We need an M5 anchorage in a steel cross tube that carries a water canister. The tube is 19.05 mm outside with a 2.3 mm wall. A 3 mm steel strip lies on its crown and is held by an M5 x 10 screw, square to the tube and through its axis. You may have the tube drilled right through on that line, up to 8 mm.

Four anchorages share a full canister of about 105 N. With jolts, allow 100 N on each, in any direction. The strip must lie flat on the tube, and rain must not get into the tube here. The frame is welded and then powder coated. The canister will be taken off and refitted over the years. We need 800 a year.

A wall of 2.3 mm holds fewer than three turns of M5, too few for a screw that is often undone. So the thread gets a piece of its own: a plain sleeve right through the tube, welded in.

It is mild steel S235, which welds readily to the tube, drilled and tapped on the bar and parted off. The outside is 7.938 mm, a 5/16 inch bar size, so it needs no turning and slips into an 8 mm hole. Around the M5 thread that leaves a wall of 1.47 mm.

Its length is 19.05 mm, the tube's own diameter. The end is level with the crown, so the strip lies flat. At the sides of the hole the tube falls away by 0.9 mm, which leaves room for the weld. Along the crown there is no such room, yet the weld must run all round, at both ends of the sleeve, to close the tube. So the upper weld is melted well into the joint and filed level with the crown, or the strip would rock on it. An M5 tap is run through after welding, and the thread is plugged while the frame is coated. The screw reaches 7 mm into the thread, ample for 100 N.

The model, in build123d:

```python
"""Bearer nut."""

from build123d import *

LIGHT = 19.05
X, Y, Z = Vector(1, 0, 0), Vector(0, 1, 0), Vector(0, 0, 1)
ON = (Align.CENTER, Align.CENTER, Align.MIN)


def at(origin, z=Z, x=None):
    return Location(Plane(origin, x_dir=x if x is not None else (Y if abs(Vector(z).X) > 0.99 else X - z * X.dot(z)), z_dir=z))


def drilled(shape, bores):
    with BuildPart() as part:
        add(shape)
        for bore in bores:
            with Locations(at(bore.start, bore.way)):
                Cylinder(bore.d / 2, bore.depth, align=ON, mode=Mode.SUBTRACT)
    return part.part


BEARER_NUT_D = 7.938
BEARER_NUT = [(2.5, 0), (BEARER_NUT_D / 2, 0), (BEARER_NUT_D / 2, LIGHT), (2.5, LIGHT)]
profile = BEARER_NUT
bores = ()

with BuildPart() as part:
    with BuildSketch(Plane.XZ):
        add(Face(Wire.make_polygon(profile)))
    revolve(axis=Axis.Z)

result = drilled(part.part, bores) if bores else part.part
```
